Three reductions link a toy robot's motor to its waist. This part takes the drive from the motor and passes it to the next gear. Heights are in mm above the floor.

1. Input: acetal pinion, 9 teeth, module 0.4, 20°, profile shift +0.5, full teeth from 38.9 to 41.9.
2. Output: acetal wheel, 27 teeth, shift −0.5, from 40.8 to 42.1.
3. Both centre distances are 7.14.
4. The input stage must reduce 3:1, and so must the output stage.
5. It runs on a fixed 1.0 mm steel pin, between a boss at 38.9 and a ceiling at 42.4.
6. Input torque is up to 0.35 mN·m, at up to 48,000 rpm unloaded, in short bursts both ways, with a little grease.
7. Needed: 200,000 a year.

Two 3:1 stages against 9 and 27 teeth mean a 27-tooth wheel and a 9-tooth pinion on one piece. Both mates are acetal, so I mould this one in PA6; unlike plastics wear each other less than a matched pair.

Nine teeth would be undercut, so the pinion gets a shift of +0.5, and the wheel −0.5 to suit its own mate. The wheel is 1.3 mm thick and ends 0.5 mm below the next wheel. The whole gear is 3.25 mm high in a gap of 3.5, which leaves 0.25 mm of end play.

The pinion carries the most: 0.35 × 3 / 1.8 = 0.58 N at its pitch radius, a light load for nylon. The bore is 1.1 mm, for 0.1 mm of play on the pin. Backlash comes mainly off the wheel's teeth, 0.12 mm, and only 0.02 mm off the small ones. The pinion's top is chamfered to find the next gear at assembly.

CAD program (CadQuery, mm):

```python
"""First gear. z = 0 is the wheel's underside, 39.0 above the floor."""

import math
import cadquery as cq

LEAD_IN = 0.3  # chamfer at the mouth of a bore
SMALL_PIN = 1.0
MODULE = 0.4
PINION_TEETH = 9
WHEEL_TEETH = 27
SHIFT = 0.5
PINION_R = 2.32
PINION_ROOT = 1.36
WHEEL_R = 5.64
WHEEL_ROOT = 4.68
PINION_BACKLASH, BACKLASH = 0.02, 0.12  # taken off each tooth of the pinion, and of the wheel
GEAR_FACE = 1.3
WHEEL_FLARE = 1.3
GEAR_PLAY = 0.1
FIRST_Z = 39.0
HIP_FLOOR = 42.4


def polar(r, angle):
    return (r * math.cos(math.radians(angle)), r * math.sin(math.radians(angle)))


def gear_outline(teeth, shift, tip, root, thinner, flare=0.0):
    """Involute teeth of 20 degrees, one of them on +x; thinner is the backlash taken off each tooth, and flare widens its root, in degrees."""
    pitch = MODULE * teeth / 2
    base = pitch * math.cos(math.radians(20))

    def involute(r):
        angle = math.acos(min(base / r, 1))
        return math.tan(angle) - angle

    def half(r):
        return math.degrees((MODULE * (math.pi / 2 + 2 * shift * math.tan(math.radians(20))) - thinner) / (2 * pitch) + involute(pitch) - involute(r))

    middle = (base + tip) / 2
    outline = cq.Workplane("XY")
    for k in range(teeth):
        mid = 360 * k / teeth
        start = polar(root, mid - half(base) - flare)
        outline = outline.lineTo(*start) if k else outline.moveTo(*start)
        outline = (
            outline.lineTo(*polar(base, mid - half(base)))
            .threePointArc(polar(middle, mid - half(middle)), polar(tip, mid - half(tip)))
            .lineTo(*polar(tip, mid + half(tip)))
            .threePointArc(polar(middle, mid + half(middle)), polar(base, mid + half(base)))
            .lineTo(*polar(root, mid + half(base) + flare))
        )
    return outline.close()


def pinion(height):
    """Pinion teeth from z = 0 up, chamfered at the top end, which finds the mesh."""
    top = PINION_R - LEAD_IN
    teeth = gear_outline(PINION_TEETH, SHIFT, PINION_R, PINION_ROOT, PINION_BACKLASH).extrude(height)
    return teeth.intersect(cq.Workplane(obj=cq.Solid.makeCone(top + height, top, height)))


height = HIP_FLOOR - 0.15 - FIRST_Z
bore_r = (SMALL_PIN + GEAR_PLAY) / 2

# A round hole with a lead-in at its mouth.
bore = (
    cq.Workplane("XY")
    .circle(bore_r)
    .extrude(height)
    .union(cq.Workplane(obj=cq.Solid.makeCone(bore_r + LEAD_IN, bore_r, LEAD_IN)))
)

result = (
    gear_outline(WHEEL_TEETH, -SHIFT, WHEEL_R, WHEEL_ROOT, BACKLASH, WHEEL_FLARE)
    .extrude(GEAR_FACE)
    .union(pinion(height))
    .cut(bore)
)
```
